Two battery packs, each 80 wide, 200 long and 2.55 kg, stand side by side in a drone's hull on a floor that must hold them at 4 g, about 200 N in all. From the centreline and aft from the stem, the packs are centred at x ±40.5, y 496. The floor spans between two 4 mm frames whose facing sides lie at y 366 and 596, each slotted for 24 mm tabs at x ±63. Bonded stringers run along both sides with their inner faces at x ±84. Two 25 mm straps go round packs and floor at y 450 and 545, and two upright 4 mm chocks with 12 mm tenons stand at x ±40.5, y 381. The bay may be damp. We build 20 aircraft a year.

This is a flat plate with slots, so it is laser-cut from 4 mm plywood, which also bonds well to the frames and stringers. Left bare, it would swell in a damp bay and could come apart between its plies. It is therefore a grade with waterproof glue, EN 314-2 class 3, and its faces and all cut edges are sealed with thin epoxy. That is done once it is bonded to its neighbours, so that the joints get bare wood, but before they go into the hull together, while its underside is still in reach.

It measures 168 × 230 and fills the space between its neighbours, so all four edges are held. Counting only the stringers, 200 N × 168 / 8 = 4.2 N·m at most acts on (230 - 50) × 4² / 6 = 480 mm³ where a window narrows the floor, which is under 9 MPa. Four tabs reach 4 mm into the frames and set the height without a jig.

The edge notches are 27 long and 3.5 deep. They bring the floor to the packs' own width of 161 there, so the straps pull straight down their sides. The chock slots are 4.2 × 12.2, a push fit for the tenons. A 50 mm square window with 12 mm corners under each pack removes wood where the pack bridges it.

CAD program (OpenSCAD, mm):

```openscad
// Battery floor.

$fn = 96;

FRAME_PLY = 4;  // plywood, EN 314-2 class 3; faces and cut edges are sealed with epoxy after bonding
BAY_FRAME_Y = 364;
MID_FRAME_Y = 598;
FLOOR_W = 168;
TAB = 24;
TAB_PLAY = 0.2;
FLOOR_TAB_X = 63;
PACK_PLAY = 0.5;
PACK_L = 200;
PACK_W = 80;
PACK_X = 40.5;
STRAP_W = 25;
STRAPS_Y = [450, 545];
PACK_Y = MID_FRAME_Y - FRAME_PLY / 2 - PACK_L / 2;

CHOCK_L = PACK_Y - PACK_L / 2 - PACK_PLAY - BAY_FRAME_Y - FRAME_PLY / 2;
CHOCK_Y = BAY_FRAME_Y + (FRAME_PLY + CHOCK_L) / 2;

front = BAY_FRAME_Y + FRAME_PLY / 2;
back = MID_FRAME_Y - FRAME_PLY / 2;

module plate(thickness) {
    linear_extrude(height = thickness, center = true)
        children();
}

module rounded_square(size, r) {
    offset(r = r)
        square(size - 2 * r, center = true);
}

plate(FRAME_PLY)
    difference() {
        translate([0, (front + back) / 2]) {
            square([FLOOR_W, back - front], center = true);
            for (side = [1, -1])
                translate([side * FLOOR_TAB_X, 0])
                    square([TAB, back - front + 2 * FRAME_PLY], center = true);
        }
        for (side = [1, -1]) {
            for (y = STRAPS_Y)
                translate([side * FLOOR_W / 2, y])
                    square([2 * (FLOOR_W / 2 - PACK_X - PACK_W / 2), STRAP_W + 2], center = true);
            translate([side * PACK_X, CHOCK_Y])
                square([FRAME_PLY + TAB_PLAY, TAB / 2 + TAB_PLAY], center = true);
            translate([side * PACK_X, PACK_Y])
                rounded_square(50, 12);
        }
    }
```
